A small drone motor turns at up to 38,500 rpm and drives its rotor at a fifth of that speed; this is the gear on the motor's shaft, 1.00 mm thick and 5 mm long. The wheel it meets has 45 teeth of module 0.4, and its axis is 10.8 mm away. Measured from the motor's face along the shaft, the wheel's teeth lie between 0.35 and 2.35 mm, and from 2.7 mm on a collar of 5.5 mm bore surrounds the shaft. The wheel's profile can be shifted to suit, and all backlash comes off its teeth. Torque is 1.7 mN m at most, the gears run dry, and 400,000 are needed a year.

A fifth of the speed with 45 teeth leaves nine, and so few teeth would be badly undercut. The profile is therefore shifted outward by 0.35 module; with the wheel shifted inward by as much, the axes stay 10.8 mm apart. The tips then measure 4.7 mm and clear the collar by 0.4 mm.

Moulded acetal runs dry and quietly. The tooth force is 1.7 / 1.8 = 0.94 N, or roughly 4 MPa at the root over the 2 mm of shared width, which is little for acetal.

The 0.97 mm bore is a press fit on the shaft, so no key or glue is needed. At 2.9 mm long, the pinion overlaps the wheel's teeth and gets more grip than their width alone would give. A 0.2 mm chamfer at one end starts it on the shaft. Teeth and bore are formed in the same mould half, so they run true to each other.

The part in FreeCAD (millimetres):

```python
"""Pinion. z = 0 is the end away from the motor; the chamfered end, at z = 2.9, stands 0.3 mm off the motor's face."""

import math
import FreeCAD as App
import Part
from FreeCAD import Vector

LEAD_IN = 0.3
MODULE = 0.4
PINION_TEETH = 9
SHIFT = 0.35
PINION_H = 2.9
PINION_BORE = 0.97


def tan(degrees):
    return math.tan(math.radians(degrees))


def polar(r, degrees):
    return Vector(r * math.cos(math.radians(degrees)), r * math.sin(math.radians(degrees)), 0)


def lead_in(d, z, inward):
    """The chamfer at the mouth of a hole that runs up (inward = 1) or down (-1) from z."""
    return Part.makeCone(d / 2 + LEAD_IN, d / 2 - LEAD_IN, 2 * LEAD_IN, Vector(0, 0, z), Vector(0, 0, inward))


def teeth(count, shift):
    """An involute spur outline with a tooth on +x."""
    pitch = MODULE * count / 2
    base, root, tip = pitch * math.cos(math.radians(20)), pitch + MODULE * (shift - 1.25), pitch + MODULE * (shift + 1)
    involute = lambda angle: math.tan(angle) - angle
    half = lambda r: math.degrees(MODULE * (math.pi / 2 + 2 * shift * tan(20)) / (2 * pitch) + involute(math.radians(20)) - involute(math.acos(min(base / r, 1))))
    start = max(base, root)
    radii = (start, (2 * start + tip) / 3, tip)
    step = 360 / count
    tooth = []
    if root < base:
        tooth.append(Part.LineSegment(polar(root, -half(root)), polar(base, -half(base))))
    tooth.append(Part.Arc(*(polar(r, -half(r)) for r in radii)))
    tooth.append(Part.Arc(*(polar(tip, side * half(tip)) for side in (-1, 0, 1))))
    tooth.append(Part.Arc(*(polar(r, half(r)) for r in reversed(radii))))
    if root < base:
        tooth.append(Part.LineSegment(polar(base, half(base)), polar(root, half(root))))
    tooth.append(Part.Arc(polar(root, half(root)), polar(root, step / 2), polar(root, step - half(root))))
    return Part.Face(Part.Wire([edge.toShape().rotated(Vector(0, 0, 0), Vector(0, 0, 1), k * step) for k in range(count) for edge in tooth]))


pinion = teeth(PINION_TEETH, SHIFT).extrude(Vector(0, 0, PINION_H))
pinion = pinion.cut(Part.makeCylinder(PINION_BORE / 2, PINION_H))
pinion = pinion.cut(lead_in(PINION_BORE - 0.2, PINION_H, -1))

result = pinion
Part.show(result)
```
